A camera sits inside a sealed tube and must come out through the tube's rear together with its rear cap. This part joins camera and cap. The datum is the tube's axis at the cap's inner face; forward is positive.

- Cap: two M4 threads at ±14 mm, level with the axis, in a level rib 9 mm high. Above and below the rib the inner face is hollowed 19 mm deep, out to a radius of 37 mm, and gives no support.
- Camera: up to 300 g, its weight centred 100 mm ahead of the cap, 44 mm wide, its base 24 mm below the axis. Two M4 threads in the base, at 66 and 116 mm. Its body begins 31 mm ahead of the cap at the nearest, and its plugs are at the rear.
- Tube: 46 mm inside radius, with a flat 36 mm from the axis on one side. Four ribs on the diagonals, 12 mm wide with round noses, reach in to a radius of 36.5 mm.
- The robot drives over steps, and the picture must stay steady.
- Dry, enclosed air.
- 200 a year.

The camera hangs forward from the cap, so this is a small cantilever, and stiffness matters more than strength. An L of 3 mm aluminium 5052, laser cut and bent once, is enough. No tool is needed, and the holes are cut with the outline.

The upright is screwed to the cap at axis height. The floor runs 132 mm forward, its top 24 mm below the axis, which puts the lens on the tube's centre. Width is 44 mm, the same as the camera's. At that width the lower corners pass the tube's ribs with 2.6 mm to spare, so the sled slides in without catching.

Under 300 g the camera sags by about 0.25 mm, a little more from the floor than from the upright. That puts its natural frequency near 30 Hz, well above the robot's rocking on its tyres. Between upright and camera 28 mm stay free for the plugs.

The model, in build123d:

```python
"""Camera sled. Screwed to the rear cap, and slid into the barrel with its camera"""

from build123d import *

BEND_R = 3
CLEAR = {2: 2.4, 3: 3.4, 4: 4.5, 5: 5.5, 6: 6.6, 8: 9, 10: 11}
BARREL_L = 170
GASKET_GAP = 1
CAP_X = BARREL_L / 2 + GASKET_GAP
SLED_T = 3
SLED_DROP = 24
SLED_W = 44
SLED_L = 132
SLED_SCREWS = 28
CAMERA_SCREW_X = (-20, 30)
UP = (0, 0, 1)
FORE = (1, 0, 0)


def grid(pitch_x, pitch_y, x=0, y=0):
    """The corners of a rectangle of screws; a pitch of 0 gives a pair."""
    return sorted({(x + i * pitch_x / 2, y + j * pitch_y / 2) for i in (-1, 1) for j in (-1, 1)})


def shifted(points, by):
    """The parallel to a line of straights, on its left."""
    ways = [(Vector(*b) - Vector(*a)).normalized() for a, b in zip(points, points[1:])]
    sides = [Vector(-w.Y, w.X) for w in ways]
    pairs = zip(sides[:1] + sides, sides + sides[-1:])
    return [tuple(Vector(*p) + (a + b) * (by / (1 + a.dot(b))))[:2] for p, (a, b) in zip(points, pairs)]


def bent_section(points, thickness, radius):
    """The edge of a bent sheet that lies on the left of a line of straights."""
    other = shifted(points, thickness)
    ways = [Vector(*b) - Vector(*a) for a, b in zip(points, points[1:])]
    lefts = [a.cross(b).Z > 0 for a, b in zip(ways, ways[1:])]
    with BuildSketch(mode=Mode.PRIVATE) as section:
        with BuildLine():
            FilletPolyline(points, radius=[radius + thickness * left for left in lefts])
            FilletPolyline(other, radius=[radius + thickness * (not left) for left in lefts])
            Line(points[0], other[0])
            Line(points[-1], other[-1])
        make_face()
    return Plane.XZ * section.sketch


def facing(point, way):
    """A place whose z axis points the given way; on upright faces its y axis points up."""
    across = Vector(UP).cross(Vector(way))
    return Location(Plane(point, x_dir=across if across.length else FORE, z_dir=way))


with BuildPart() as sled:
    extrude(bent_section([(0, 10), (0, -SLED_DROP - SLED_T), (SLED_L, -SLED_DROP - SLED_T)], SLED_T, BEND_R), SLED_W / 2, both=True)
    with Locations([(x + CAP_X, 0) for x in CAMERA_SCREW_X]):
        Hole(CLEAR[4] / 2)
    with Locations(facing((0, 0, 0), FORE)), Locations(grid(SLED_SCREWS, 0)):
        Hole(CLEAR[4] / 2, 5)

result = sled.part
```
